All motors and electronics of a pool robot live in one dry housing, open below and closed by a flat lid, 3 m under water that may reach 32 °C; 60,000 a year. With heights from the lid's joint and lengths from the middle, two gearmotors with 60 mm square flanges face outward at ±126 mm, shafts 75.5 mm up, each on four M4 screws 24 mm either side of the shaft both ways; a 62 mm pump motor stands centrally, its face 115.5 mm up, screws at ±16 mm. All twelve motor screws enter from outside, with 9 mm sealing washers under their heads. Each 8 mm shaft leaves through two 8 × 16 × 5 mm lip seals behind a 12 mm motor pilot, an M20 cable socket with a 24 mm nut enters the top 80 mm off centre, the lid has a 3 mm O-ring under the box's walls and sixteen 3.5 mm screws at (±48.5; ±24, ±72, ±120) and (±18; ±137), and a 72 mm pump duct begins 133.5 mm up, where no 12 mm finger may enter.

Three metres of water press with 0.03 MPa. Taken as a strip 119 mm high and 3.5 mm thick, the long wall sees 0.03 × 119² / 8 = 53 N mm per mm, or 26 MPa. Glass-filled PBT bears that warm and wet, and takes up little water.

The box draws upward off its core, with 0.6° of draft. Drafted end walls would tilt the gearmotors, so undrafted ribs inside give their flanges a square seat. A slide at each end forms the seal boss and the screw holes.

Each shaft has a 16 mm bore, 10 mm deep, for its two seals, with a chamfered mouth for pressing them in. A hexagonal turret on top holds the cable socket's nut from inside while the socket is tightened.

Eighteen vanes stand in a ring under the duct. The gaps at their inner edge are under 11 mm, so water passes and the finger's full 12 mm do not; how far its tapered tip reaches is to be tested. The flange is 4 mm thick, with a 12 mm deep boss for every lid screw.

The part in CadQuery (millimetres):

```python
"""Motor box, upright. Its middle is at x = y = 0, lengths run along y, and the lid's joint is at z = 82.5."""

import math
import cadquery as cq

DRAFT, LEAST_DRAFT = 1.0, 0.6
SMALL_PILOT = 2.8
DRIVE_Z = 158.0
DUCT_Z = 216.0
CABLE_Y = 80.0
BOX_X, BOX_Y, BOX_Z, BOX_WALL, BOX_RIM = 42.5, 131.0, (82.5, 201.5), 3.5, 11.5
BOX_SCREWS = [(s * 48.5, y) for s in (-1, 1) for y in range(-120, 121, 48)] + [(x, s * 137) for s in (-1, 1) for x in (-18, 18)]
MOTOR_Y = 126.0
MOTOR_HOLES = 24.0
PUMP_HOLES = 16.0
PUMP_Z = BOX_Z[1] - BOX_WALL
MOTOR_PILOT_D = 12.0
SEAL, SEAL_Y, SEAL_Z = (16.0, 5.0), 133.0, 203.0  # lip seals 8 x 16 x 5, in pairs
TURRET_Z = 214.0
SOCKET_D = 20.0
SOCKET_AF = 24.0
VANES, VANE_R = 18, (36.5, 41.0)
SIDES = (  # left, right: along the travel, up, outward
    cq.Plane((0, 0, DRIVE_Z), (1, 0, 0), (0, -1, 0)),
    cq.Plane((0, 0, DRIVE_Z), (-1, 0, 0), (0, 1, 0)),
)


def four(u, v):
    return [(s * u, t * v) for s in (-1, 1) for t in (-1, 1)]


def over_corners(flats):
    return 2 * flats / math.sqrt(3)


def level(z):
    return cq.Workplane("XY", origin=(0, 0, z))


def box_outline(inset=0.0):
    return cq.Sketch().rect(2 * (BOX_X - inset), 2 * (BOX_Y - inset)).vertices().fillet(9 - inset)


foot, top = BOX_Z

box = level(foot).placeSketch(box_outline()).extrude(top - foot, taper=LEAST_DRAFT).faces(">Z").edges().fillet(5)
box = box.union(level(foot).placeSketch(box_outline(-BOX_RIM)).extrude(4, taper=DRAFT))
box = box.union(level(foot).pushPoints(BOX_SCREWS).circle(7.5 / 2).extrude(12, taper=DRAFT))
box = box.union(
    level(top - 1)
    .center(0, CABLE_Y)
    .polygon(6, over_corners(SOCKET_AF + 2 * BOX_WALL + 0.8))
    .extrude(TURRET_Z - top + 1, taper=DRAFT)
)
vanes = (
    level(top - 3)
    .polarArray(sum(VANE_R) / 2, 180 / VANES, 360, VANES)
    .rect(VANE_R[1] - VANE_R[0], 2.2)
    .extrude(DUCT_Z - 0.6 - (top - 3), taper=LEAST_DRAFT)
)
box = box.union(vanes)  # keep fingers out of the duct
box = box.union(level(top - 1).circle((SEAL[0] + 7) / 2).extrude(SEAL_Z + 2 * SEAL[1] - (top - 1), taper=DRAFT))

room = (
    level(foot)
    .placeSketch(box_outline(BOX_WALL))
    .extrude(PUMP_Z - foot, taper=LEAST_DRAFT)
    .faces(">Z")
    .edges()
    .fillet(1.5)
)
rib_foot = DRIVE_Z - MOTOR_HOLES - 3
rib_spots = [(s * (MOTOR_HOLES + t * 3.1), (rib_foot + PUMP_Z) / 2 - DRIVE_Z) for s, t in four(1, 1)]
for side in SIDES:  # ribs without draft, on either side of the screws, seat the gearmotors square
    room = room.cut(
        cq.Workplane(side)
        .workplane(offset=MOTOR_Y)
        .pushPoints(rib_spots)
        .rect(1.4, PUMP_Z - rib_foot)
        .extrude(BOX_Y - MOTOR_Y)
    )
box = box.cut(room)

box = box.cut(
    level(PUMP_Z)
    .center(0, CABLE_Y)
    .polygon(6, over_corners(SOCKET_AF + 0.8))
    .extrude(TURRET_Z - BOX_WALL - PUMP_Z, taper=DRAFT)
)  # holds the socket's nut while the socket is tightened
box = box.cut(level(PUMP_Z).center(0, CABLE_Y).circle((SOCKET_D + 0.3) / 2).extrude(TURRET_Z - PUMP_Z))
box = box.cut(level(foot).pushPoints(BOX_SCREWS).circle(SMALL_PILOT / 2).extrude(10.5))
box = box.cut(level(PUMP_Z).pushPoints(four(PUMP_HOLES, PUMP_HOLES)).circle(4.3 / 2).extrude(top - PUMP_Z))

# pilot, seal bore and its lead-in, with the seals' seat at the origin
pilot_r, seal_r, seal_depth = (MOTOR_PILOT_D + 0.1) / 2, SEAL[0] / 2, 2 * SEAL[1]
seal_bore = (
    cq.Workplane("XZ")
    .polyline(
        [
            (0, -8),
            (pilot_r, -8),
            (pilot_r, 0),
            (seal_r, 0),
            (seal_r, seal_depth - 0.5),
            (seal_r + 0.5, seal_depth),
            (0, seal_depth),
        ]
    )
    .close()
    .revolve(360, (0, 0, 0), (0, 1, 0))
    .val()
)
box = box.cut(cq.Workplane(obj=seal_bore.moved(cq.Location((0, 0, SEAL_Z)))))

for side in SIDES:
    outer = cq.Workplane(side).workplane(offset=BOX_Y - 2)
    box = box.union(outer.circle((SEAL[0] + 7) / 2).extrude(SEAL_Y + 2 * SEAL[1] - (BOX_Y - 2), taper=DRAFT))
    box = box.union(
        cq.Workplane(side)
        .workplane(offset=BOX_Y - 2)
        .pushPoints(four(MOTOR_HOLES, MOTOR_HOLES))
        .circle(11 / 2)
        .extrude(1.7)
    )
    box = box.cut(
        cq.Workplane(side)
        .workplane(offset=MOTOR_Y - 1)
        .pushPoints(four(MOTOR_HOLES, MOTOR_HOLES))
        .circle(4.3 / 2)
        .extrude(BOX_Y - MOTOR_Y + 1)
    )
    box = box.cut(cq.Workplane(obj=seal_bore.moved(cq.Location(side) * cq.Location((0, 0, SEAL_Y)))))

result = box
```
